The back gauge of a sheet metal shear slides on two racks, each in an iron housing that hangs under the machine's bed, and this part joins one housing to the bed. The bed is a tube 120 mm wide with a 4 mm wall and its underside 86 mm below the table surface; the housing's flange, 180 × 104 mm, must sit 101 mm below that surface, with its middle 40 mm outward from the bed's inner side and four M8 screws at ±53 mm across the bed and ±41 mm along it. Both housings have to lie in one plane or the racks bind, and the gauge, fully drawn out, tilts each with up to about 80 N m; 400 are needed a year.

The housing cannot be screwed straight to the bed. Its inner screws lie 13 mm outside the tube, and the outer ones would find a 4 mm wall, about three turns of an M8 thread. A plate between them solves both: 130 × 104 × 15 mm in S235, welded to the bed and overhanging its inner side by 25 mm.

The 15 mm fills the height between bed and flange and gives each M8 screw a thread well over one diameter long. A tilt of 80 N m over the 106 mm between the screw rows puts about 0.75 kN on a pair, which is little for M8.

The lower face is milled after the frame is welded, in one setting with the second pad, so both housings share a plane whatever the welding has done. A blank of the finished 15 mm would have no stock for this cut, which would leave the flange too high by its whole depth. The blank is therefore cut from 18 mm plate, with 3 mm to mill off; the program shows the pad as milled. The pad is as wide as the flange but shorter, ending 12 mm beyond the screw centres, since the housing's ends need no support.

The part in CadQuery (millimetres):

```python
"""Gauge pad, as finished. Origin: the middle of its lower face, 101 below the table surface and 40 outward from the bed's inner side; x runs across the bed, z up."""

import cadquery as cq

FLANGE_W = 104
PAD_L = 130
PAD_T = 15  # as milled after welding; the blank is 18, with the stock on the lower face
HOUSING_BOLTS = [(x, y) for x in (-53, 53) for y in (-41, 41)]

result = (
    cq.Workplane("XY")
    .rect(PAD_L, FLANGE_W)
    .extrude(PAD_T)
    .faces(">Z")
    .workplane(origin=(0, 0, PAD_T))
    .pushPoints(HOUSING_BOLTS)
    .hole(8)
)
```
